Design the short piece that couples a miniature actuator to the rod end which bends a robot finger. Both neighbours have M2 female threads on one line, 4.8 mm deep. The actuator's rod is 4 mm across, the rod end's neck 3.2 mm, and their faces stand 7 mm apart. It carries up to 200 N, push and pull, and passes through a window in the knuckle, so nothing on it may be much thicker than the actuator's rod.

The rod end has to be tight on your part, yet at assembly it must be turned square to its fork and then stay there for good. There is a spanner's access from the side. Dry indoor use, 400 a year.

Two threads can't both be tightened on shoulders and also end at a chosen angle. So one end gets a shoulder and the other a longer thread for a lock nut.

The body is 3 mm across and 4 mm long. Its short M2 end goes 4 mm into the rod end, which is tightened against the body. Medium threadlocker keeps it there, as the lock nut holds only the other thread. The other end is 7 mm long: 4 mm go into the actuator's rod, and the 3 mm in between hold a 1.6 mm nut with 1.4 mm to spare. The actuator is spun onto it until it stands at the right angle to the rod end, and the nut locks it there.

Behind each thread the neck is relieved to 1.5 mm. In pull that is the weakest section: 200 N / 1.77 mm² = 113 MPa, which 303 stainless bears. In push the shoulder counts: it is tightened with 200 N, so that a pull doesn't lift it, and pushed with 200 N more. A 0.3 mm chamfer, as at the body's other end, would leave it a face 2.4 mm across round the 2 mm thread, or 1.38 mm². That would see 290 MPa, while soft 303 yields at about 240 MPa. So the chamfer at the rod end's shoulder is only 0.1 mm, which gives 3.02 mm² and 133 MPa. The neck at that end holds the tightening too: even if all of the pull came on top, it would see 400 N / 1.77 mm² = 226 MPa, still just under the yield. Two flats, 2.5 mm apart, take the spanner. All of it is turned from bar, with the flats milled afterwards.

The model, in FreeCAD:

```python
"""Pull rod. M2 at both ends. The rod end is tightened on its shoulder and turned square to its fork; a nut then locks the long thread in the actuator."""

import FreeCAD as App
import Part
from FreeCAD import Vector

LEAD = 0.3  # lead-in chamfers
BODY_EDGES = (LEAD, 0.1)  # chamfers of the body, below and above: the upper one is small, as the rod end is tightened on that shoulder


class PULL_ROD:
    d = 3
    flats = 2.5
    length = 7  # from the actuator's rod to the rod end
    body = 4
    thread = 4  # how far it goes into each
    relief = 1.2
    spanner = 2.5


PULL_ROD_ENDS = (PULL_ROD.length + PULL_ROD.thread - PULL_ROD.body / 2, PULL_ROD.thread + PULL_ROD.body / 2)  # below and above the middle of its body


def spin(profile):
    """Revolves corners (along the axis, radius) about Z."""
    points = [Vector(0, radius, z) for z, radius in profile]
    face = Part.Face(Part.makePolygon(points + points[:1]))
    return face.revolve(Vector(0, 0, 0), Vector(0, 0, 1), 360)


r, half = PULL_ROD.d / 2, PULL_ROD.body / 2
lower, upper = ([(half - edge, r), (half, r - edge), (half, 0.75), (half + PULL_ROD.relief, 0.75), (half + PULL_ROD.relief, 1), (end - LEAD, 1), (end, 1 - LEAD), (end, 0)] for end, edge in zip(PULL_ROD_ENDS, BODY_EDGES))
rod = spin([(-z, radius) for z, radius in reversed(lower)] + upper)
for side in (-1, 1):
    start = min(side * PULL_ROD.flats / 2, side * PULL_ROD.d)
    rod = rod.cut(Part.makeBox(PULL_ROD.d - PULL_ROD.flats / 2, 2 * r, PULL_ROD.spanner, Vector(start, -r, -PULL_ROD.spanner / 2)))

result = rod
Part.show(result)
```
